Where a spraying drone's skids touch the ground, they need something that grips, spares the paint and can be replaced by the farmer.

- Skid: painted aluminium tube, 25 mm outside, its axis level and 20 mm above the ground.
- The straight stretch at each place is at least 39 mm long, with bends at both ends.
- New ones are slid along the skid, past its bends, and must then stay put.
- A hard landing puts 508 N on each, and 1 kN if only two touch.
- Concrete, gravel, wet grass, pesticide; -10 to 45 °C.
- 2,400 a year.

It has to stretch past bends, grip and wear slowly, and TPU does all three. A hard nylon shoe would slide on concrete and crack on gravel.

The foot is a collar with a 3.5 mm wall round the tube and a flat sole below it. There are 7.5 mm of rubber between tube and ground. The sole is 36 mm long and 26 mm wide, with rounded edges, so even 1 kN presses with only about 1.3 MPa.

Above the tube the collar is split between two ears by a slot, which the mould's draft widens from 2.0 mm at the middle to 2.3 mm at the collar's ends. An M4 screw through them, 20 mm above the tube's axis and well away from the ground, draws the collar tight. The ears are narrower than the sole.

The bore is formed from both ends and narrows from 25.2 to about 24.8 mm at the middle. The mould's draft thus gives a slight grip before the screw is tightened. The screw hole is drilled after moulding.

CAD program (FreeCAD, mm):

```python
"""Foot."""

import math
import FreeCAD as App
import Part
from FreeCAD import Vector

SEAT_DRAFT = 0.6
SKID_D = 25
SKID_Z = 20
FOOT_L = 36
FOOT_SCREW_Z = 20

X, Y = Vector(1, 0, 0), Vector(0, 1, 0)
YZ = App.Placement(Vector(), App.Rotation(Vector(1, 1, 1), 120))
XZ = App.Placement(Vector(), App.Rotation(X, 90))


def slope(degrees):
    return math.tan(math.radians(degrees))


def outline(points, z=0, inset=0):
    """A flat convex polygon, counterclockwise; a third number in a point rounds that corner."""
    corners = []
    for i, p in enumerate(points):
        before, after = points[i - 1], points[(i + 1) % len(points)]
        a = Vector(p[0] - before[0], p[1] - before[1], 0).normalize()
        b = Vector(after[0] - p[0], after[1] - p[1], 0).normalize()
        na, nb = Vector(-a.y, a.x, 0), Vector(-b.y, b.x, 0)
        corner = Vector(p[0], p[1], z) + (na + nb) * (inset / (1 + na.dot(nb)))
        if len(p) > 2:
            r = p[2] - inset
            t = r * math.tan(a.getAngle(b) / 2)
            start, end = corner - a * t, corner + b * t
            centre = start + na * r
            middle = centre + (corner - centre).normalize() * r
            corners.append((start, middle, end))
        else:
            corners.append((corner, None, corner))

    edges = []
    for i, (start, middle, end) in enumerate(corners):
        if middle is not None:
            edges.append(Part.Arc(start, middle, end).toShape())
        edges.append(Part.LineSegment(end, corners[(i + 1) % len(corners)][0]).toShape())
    return Part.Wire(edges)


def oblong(x0, x1, y0, y1):
    return [(x0, y0), (x1, y0), (x1, y1), (x0, y1)]


def prism(points, start, end, on, draft=0):
    """The outline, laid on that plane, from one height to another; it narrows on the way by the draft."""
    if draft:
        inset = abs(end - start) * slope(draft)
        solid = Part.makeLoft([outline(points, start), outline(points, end, inset)], True, True)
    else:
        solid = Part.Face(outline(points, start)).extrude(Vector(0, 0, end - start))
    return solid.transformed(on.toMatrix())


def foot_moulding():
    """A rubber collar with a sole, drawn shut by a screw above the tube, which runs along x."""
    half = FOOT_L / 2
    r = SKID_D / 2 + 3.5
    collar = Part.makeCone(r, r - half * slope(SEAT_DRAFT), half, Vector(0, 0, 0), X)
    sole = prism([(-13, -SKID_Z, 2), (13, -SKID_Z, 2), (14.5, -5), (-14.5, -5)], 0, half, YZ, SEAT_DRAFT)
    lug = prism(oblong(-5, 5, 0, FOOT_SCREW_Z + 7), 0, half, YZ, SEAT_DRAFT)
    foot = collar.fuse(sole).fuse(lug).removeSplitter()

    side = [(-20, -22), (20, -22), (17, 10), (7, FOOT_SCREW_Z + 6.5, 6), (-7, FOOT_SCREW_Z + 6.5, 6), (-17, 10)]
    foot = foot.common(prism(side, -20, 20, XZ))

    # the seat for the tube and the slot above it both widen towards the ends
    r = (SKID_D + 0.2) / 2
    foot = foot.cut(Part.makeCone(r - 20 * slope(SEAT_DRAFT), r, 20, Vector(0, 0, 0), X))
    foot = foot.cut(prism(oblong(-1.2, 1.2, 0, 40), 20, 0, YZ, SEAT_DRAFT))

    return foot.fuse(foot.mirror(Vector(0, 0, 0), X)).removeSplitter()


blank = foot_moulding()
screw_hole = Part.makeCylinder(4.5 / 2, 12, Vector(0, -6, FOOT_SCREW_Z), Y)

result = blank.cut(screw_hole)
Part.show(result)
```
